- Stiffens the 2 mm steel floor of a rover where a wheel's axle block is bolted underneath.
- It stands on the floor between two upright steel walls, 199 mm apart. Datum: the foot of the inner wall.
- The axle block is 80 wide, centred 61 mm from the datum. Its inner edge runs along the rib, about 4 mm to one side.
- Load: 1.9 kN up or down at 61 mm, from wheel load and side force when the tyre slides sideways.
- Free lane between the block's bolting plate and the electrical units: 11 mm wide.
- Cross welds run along the foot of both walls.
- Damp, with road vibration.
- 160 a year.

A 2 mm floor alone would flex under the block's inner edge, so the load must go to the two walls. In an 11 mm lane, a flat bar on edge is the simplest beam. It is laser cut from 3 mm S235 and welded to floor and walls.

The bending moment is 1,900 × 61 × 138 / 199 = 80 N m. At 32 mm height the section modulus is 3 × 32² / 6 = 512 mm³. That gives about 157 MPa even without the floor's help, against a yield of 235. A height of 25 mm would give about 257 MPa and rely on the floor.

The two lower corners are cut off by 6 mm, so that the rib clears the cross welds at the foot of the walls. It is the same end for end, but not top to bottom: the cut corners go down, or the square ones stand on the welds.

The rib is 198 mm long, 1 mm less than the gap between the walls. At the full 199 mm it would have no play, and would jam if the welded walls stood slightly close. The end welds close the 0.5 mm left at each wall.

The part in FreeCAD (millimetres):

```python
"""Floor rib."""

import FreeCAD as App
import Part
from FreeCAD import Vector

THIN = 2
THICK = 3
BODY_X = 410
BULKHEAD_X = 207
FLOOR_RIB_H = 32
END_GAP = 0.5  # at each wall, so that the rib goes in; the end welds close it


def make_floor_rib():
    """Takes the axle block's inner edge from bulkhead (the inner wall) to end plate (the outer wall); the rover's side wall takes its outer edge.

    x counts from the rover's middle: the datum, the foot of the inner wall, is at x = 209, z = 0.
    """
    start, end, clip = BULKHEAD_X + THIN + END_GAP, BODY_X - THIN - END_GAP, 6
    corners = [(start + clip, 0), (end - clip, 0), (end, clip), (end, FLOOR_RIB_H), (start, FLOOR_RIB_H), (start, clip)]
    points = [Vector(x, -THICK / 2, z) for x, z in corners]
    face = Part.Face(Part.makePolygon(points + points[:1]))
    return face.extrude(Vector(0, THICK, 0))


result = make_floor_rib()
Part.show(result)
```
